Backup cells for a robot's encoders sit on a circuit board behind its rear panel. They need changing every few years without taking the panel off. This part closes the opening and carries the board. Measure from the opening's centre.

- Opening: 103 wide, 80 high. Panel: 2 mm sheet with M3 nuts on its inner side at (±56.5, ±36).
- Board: 100 x 76, with 3.2 mm holes at (±45.5, ±33.5). It needs 6 mm of air between itself and this part, and must come out with it.
- On the panel's outside, the nearest fitting starts 55 above the centre, and the panel ends 52 below it.
- Load: the board's own weight and normal handling.
- Indoors, IP20. One per robot, 100 a year.

A flat plate does both jobs if the board hangs from its inner face. I use 2 mm 5052 sheet, laser-cut and tumbled; nothing needs bending.

At 122 x 96 mm it covers the opening by 9.5 mm at the sides and 8 mm above and below. Its edges, 48 mm from the centre, stay inside the 52 and 55 mm limits.

Four 3.4 mm holes meet the panel's nuts. Four 4.2 mm holes take self-clinching M3 standoffs, 8 mm long with 2 mm of that in the sheet, which hold the board 6 mm off the metal. They lie inside the opening's outline, so lid, standoffs and board draw out together once four screws are undone.

Clinching suits this sheet: 2 mm is too thin for a useful M3 thread, and no loose nuts can drop behind the panel.

CAD program (CadQuery, mm):

```python
"""Battery lid."""

import cadquery as cq

CLEAR = {3: 3.4, 4: 4.5, 5: 5.5, 6: 6.6, 8: 9}


def both_sides(*places):
    """Each place, and its mirror image across the y axis."""
    return [(side * x, y) for x, y in places for side in (-1, 1)]


PANEL_T = 2
LID_W = 122
LID_H = 96
LID_SCREWS = both_sides((56.5, -36), (56.5, 36))
BOARD_SCREWS = both_sides((45.5, -33.5), (45.5, 33.5))
CLINCH_D = 4.2  # hole for a self-clinching standoff or nut M3


lid = (
    cq.Workplane("XY")
    .box(LID_W, LID_H, PANEL_T, centered=(True, True, False))
    .edges("|Z")
    .fillet(4)
    .faces(">Z")
    .workplane(origin=(0, 0, PANEL_T))
    .pushPoints(LID_SCREWS)
    .hole(CLEAR[3])
    .faces(">Z")
    .workplane(origin=(0, 0, PANEL_T))
    .pushPoints(BOARD_SCREWS)
    .hole(CLINCH_D)
)

result = lid
```
